We need a plain bearing for the crank shaft of a hand winch, the same at both ends of the shaft, so 100,000 a year.

Take the wall's inner face as datum. The seat is 22 mm H7 and runs from the datum 7.5 mm outward through wall and collar. The bearing goes in from inside. A hardened steel pinion turns with its face 2.5 mm inside the datum, and a steel crank part turns 8.3 mm outside it. The bearing stops both, and the shaft should float about 0.3 mm each way.

The running surface is 18 mm steel. The worst load is about 4.7 kN across the axis, with the shaft at rest. Turning is slow and by hand. The winch stands in rain and road salt, and nobody will oil it.

Nobody oils it, so the bearing has to bring its own oil: sintered bronze, pressed to shape and soaked. That suits the quantity and needs no machining, as long as the walls stay thick enough to fill. The barrel's wall is 1.9 mm and the flange 2.2 mm.

The barrel is 22.07 mm across for a press fit in the 22 mm seat. Pressing closes the bore a little, so it is made 18.2 mm to leave running play on the 18 mm journal.

The flange is 26 mm across and sits inside, where the pinion's thrust pushes it onto the wall. Its 2.2 mm, and a barrel 8 mm long, leave 0.3 mm to the turning part at each end.

The bore bears over 9.9 mm, so 4.7 kN gives 4700 / (18 × 9.9) = 26 MPa, at rest. Each 0.3 mm chamfer ends in a 0.2 mm flat, so the punches have no feather edge.

CAD program (FreeCAD, mm):

```python
"""Bush. The flange's seat on z = 0, the barrel above it; each chamfer ends in a flat for the punch."""

import FreeCAD as App
import Part
from FreeCAD import Vector

BUSH_BORE, BUSH_D, BUSH_L, BUSH_FLANGE, BUSH_FLANGE_T = 18.2, 22.07, 8, 26, 2.2  # pressed in from inside, which closes the bore by 0.06


def turned(*points):
    """A profile of (radius, z) points turned about z."""
    profile = Part.makePolygon([Vector(r, 0, z) for r, z in points + points[:1]])
    return Part.Face(profile).revolve(Vector(0, 0, 0), Vector(0, 0, 1), 360)


bore, outer, rim, edge, land = BUSH_BORE / 2, BUSH_D / 2, BUSH_FLANGE / 2, 0.3, 0.2

result = turned((bore, edge - BUSH_FLANGE_T), (bore + land, edge - BUSH_FLANGE_T), (bore + land + edge, -BUSH_FLANGE_T), (rim, -BUSH_FLANGE_T), (rim, 0), (outer, 0),
              (outer, BUSH_L - edge), (outer - land, BUSH_L - edge), (outer - land - edge, BUSH_L), (bore, BUSH_L))
Part.show(result)
```
